An open cradle carries the upper arm in an arm-support suit. This part is the face that the arm rests on.

- It covers a foam bed. From the rear rim, the bed's inner face runs 14 mm straight, 90° at 45.5 mm radius, 4 mm straight, 55° at 45.5 mm radius and 16 mm straight.
- At those six marks, the bed is 70, 84, 104, 104, 84 and 62 mm wide. Its end corners are rounded to 16 mm.
- A tape binds the edge. It closes over 8.5 mm at most, of which foam and cover use 4.5 mm.
- The arm presses with 75 N for minutes at a time, often on bare, sweating skin.
- The pad is washed often and must dry overnight.
- 600 a year.

Sweat and washing decide the cloth. Spacer mesh lets air through under the arm and holds little water. At 3 mm it makes a pad edge of 7.5 mm, which the tape can close.

The widths are those of the foam, broadest at 104 mm where the arm's weight rests, and narrower toward both rims. All layers then end at one edge, and a single seam through the tape takes them.

The length has to differ. The lining lies inside the foam's curve, so its blank is about 145 mm long, while the foam's is 154 mm. With the foam's length it would wrinkle in the bend, just where the skin is pressed.

The blank is cut flat on a steel-rule die, which gives the tapered sides and the 16 mm corners in one stroke. It takes its curve when the pad is sewn.

The part in build123d (millimetres):

```python
"""Cuff lining."""

import math
from build123d import *

COVER_T = 0.5
CUFF_FOAM_T = 4
MESH_T = 3
CRADLE = [14, (90, 50, 0), 4, (55, 50, 0), 16]  # the cover's outside, from the rear rim; lined, it is 42.5 in radius
CRADLE_HALVES = [35, 42, 52, 52, 42, 31]
CRADLE_CORNER = 16


def bent(bend, t, part=1.0):
    """How a bend, or a part of it, carries the middle of a sheet along."""
    angle, radius, skew = bend
    middle = radius + t / 2
    rise = math.copysign(middle, angle)
    drift = math.radians(abs(angle)) * middle * math.tan(math.radians(skew)) * part
    return Rot(0, 0, -skew) * Pos(0, drift, rise) * Rot(0, -angle * part, 0) * Pos(0, 0, -rise) * Rot(0, 0, skew)


def layer(path, depth, t):
    """The path of a sheet that lies depth inside another path."""
    return [(s[0], s[1] - depth - t, s[2]) if isinstance(s, tuple) else s for s in path]


def band(path, t, halves, corner=0):
    """A sheet curved along a path; halves is half its width, in all or at each of the path's marks."""
    halves = halves if isinstance(halves, list) else [halves] * (len(path) + 1)
    slant = lambda i: math.tan(math.radians(path[i][2])) if 0 <= i < len(path) else 0
    with BuildPart() as part:
        at = Location()
        for i, (step, h0, h1) in enumerate(zip(path, halves, halves[1:])):
            if not isinstance(step, tuple):
                with BuildSketch(Plane(at).offset(-t / 2)) as flat:
                    Polygon((-h0 * slant(i - 1), -h0), (step - h1 * slant(i + 1), -h1), (step + h1 * slant(i + 1), h1), (h0 * slant(i - 1), h0), align=None)
                    if corner and i in (0, len(path) - 1):
                        fillet(flat.vertices().group_by(Axis.X)[-1 if i else 0], corner)
                extrude(amount=t)
                at = at * Pos(step, 0, 0)
                continue
            cut = lambda f, h: Face(Wire.make_polygon([(at * bent(step, t, f) * Pos(v * slant(i), v, z)).position for v, z in ((-h, -t / 2), (h, -t / 2), (h, t / 2), (-h, t / 2))]))
            if step[2] == 0 and h0 == h1:
                centre = Plane(at * Pos(0, 0, math.copysign(step[1] + t / 2, step[0])))
                revolve(cut(0, h0), Axis(centre.origin, centre.y_dir * -math.copysign(1, step[0])), abs(step[0]))
            else:
                count = 4 + int(abs(step[0]) / 15)
                loft([cut(k / count, h0 + (h1 - h0) * k / count) for k in range(count + 1)])
            at = at * bent(step, t)
    return part.part


CUFF_LAYERS = {"cover": (0, COVER_T), "foam": (COVER_T, CUFF_FOAM_T), "lining": (COVER_T + CUFF_FOAM_T, MESH_T)}


def cuff_band(name):
    return layer(CRADLE, *CUFF_LAYERS[name]), CUFF_LAYERS[name][1], CRADLE_HALVES, CRADLE_CORNER


result = band(*cuff_band('lining'))
```
